Inside a cabinet, 900 horizontal rails a year (six in each) join the front and rear posts and carry equipment. The posts offer 4.4 mm holes for 5.5 mm tapping screws, in two upright rows 450 mm apart, at a pitch of 25 mm. Behind the plane of these holes the posts leave 420 mm between them. Upright angles for the equipment plates are fastened to the rail by M5 screws put in from behind, at multiples of 25 mm from its middle and in two rows 25 mm apart. Cable supports stand on the rail or hang under it, held by 5.5 mm tapping screws 153 mm from its middle and 12 mm behind its face. Each rail carries up to 75 N. The same part must serve the left and the right side, in a dry cabinet.

The rail needs a flat face, with the posts behind it and the angles in front, and a surface above and below for cable supports. A shallow channel of 2 mm galvanised sheet does both, cut and folded without further coating.

The face is 480 mm long and overlaps the posts. Its two lips, 20 mm deep, are only 410 mm long, so they sit in the 420 mm between the posts with 5 mm at each end. The face carries two rows of 19 holes, 6 mm across, on the 25 mm grid. One hole size passes both the tapping screws and the M5 screws, so angles can go at any grid position between the posts; the last column at each end is for the posts themselves.

Both lips have 4.4 mm holes 153 mm either side of the middle. The rail is therefore symmetrical, and fits left or right.

Strength decides nothing here: 75 N in the middle of 450 mm gives about 12 MPa in the 50 mm high web, with the lips left out of account.

The part in FreeCAD (millimetres):

```python
"""Side rail."""

import math
import FreeCAD as App
import Part
from FreeCAD import Vector

SHEET = 2  # frame, door, panels, plinth, rails, shelves
PILOT, PASS = 4.4, 6  # holes that 5.5 tapping screws bite in, and holes that they and M5 screws pass
DEPTH = 500
POST = 40  # section of the posts
GRID = 25
GRID_IN = 25
GLAND_Y = 185
SUPPLY_GLAND = dict(x=-62.5, d=63, thread=15, flats=68, high=52, cable=40, nut=10)  # gland M63 x 1.5
RAIL_L, RAIL_H, RAIL_LIP, LIP_SCREW = 480, 50, 20, 12
CABLE_RAIL_Y = GLAND_Y - SUPPLY_GLAND["cable"] / 2


def pad(w, h, r, z):
    """Rounded rectangle, extruded between the heights z."""
    box = Part.makeBox(w, h, z[1] - z[0], Vector(-w / 2, -h / 2, z[0]))
    return box.makeFillet(r, [e for e in box.Edges if e.BoundBox.ZLength > (z[1] - z[0]) / 2])


def tray(w, h, t, lip):
    """A sheet w x h with its face on z = 0. Its -y and +y edges are folded to the height lip, with an inside radius of t."""
    zone = 2 * t
    y = h / 2 - zone  # axis of the bends, at z = -zone

    def point(py, pz):
        return Vector(-w / 2, py, pz)

    def bend(s, r, start, end):
        k = r * math.sqrt(0.5)
        return Part.Arc(start, point(s * (y + k), -zone + k), end).toShape()

    outer = [point(-h / 2, lip), point(-h / 2, -zone), point(-y, 0),
             point(y, 0), point(h / 2, -zone), point(h / 2, lip)]
    inner = [point(h / 2 - t, lip), point(h / 2 - t, -zone), point(y, -t),
             point(-y, -t), point(-h / 2 + t, -zone), point(-h / 2 + t, lip)]
    section = Part.Wire([
        Part.makeLine(outer[0], outer[1]),
        bend(-1, 2 * t, outer[1], outer[2]),
        Part.makeLine(outer[2], outer[3]),
        bend(1, 2 * t, outer[3], outer[4]),
        Part.makeLine(outer[4], outer[5]),
        Part.makeLine(outer[5], inner[0]),
        Part.makeLine(inner[0], inner[1]),
        bend(1, t, inner[1], inner[2]),
        Part.makeLine(inner[2], inner[3]),
        bend(-1, t, inner[3], inner[4]),
        Part.makeLine(inner[4], inner[5]),
        Part.makeLine(inner[5], outer[0]),
    ])
    return Part.Face(section).extrude(Vector(w, 0, 0))


lower_lip = -RAIL_LIP

part = tray(DEPTH - 2 * POST - 10, RAIL_H, SHEET, lower_lip)
part = part.fuse(pad(RAIL_L, RAIL_H - 4 * SHEET, 3, (-SHEET, 0))).removeSplitter()

holes = []
columns = (DEPTH - 2 * GRID_IN) // GRID + 1
for i in range(columns):
    for s in (-1, 1):
        at = Vector((i - (columns - 1) / 2) * GRID, s * GRID / 2, -SHEET - 1)
        holes.append(Part.makeCylinder(PASS / 2, SHEET + 2, at))
for s in (-1, 1):
    at = Vector(s * (CABLE_RAIL_Y - LIP_SCREW), -RAIL_H / 2 - 1, -LIP_SCREW)
    holes.append(Part.makeCylinder(PILOT / 2, RAIL_H + 2, at, Vector(0, 1, 0)))

result = part.cut(holes)
Part.show(result)
```
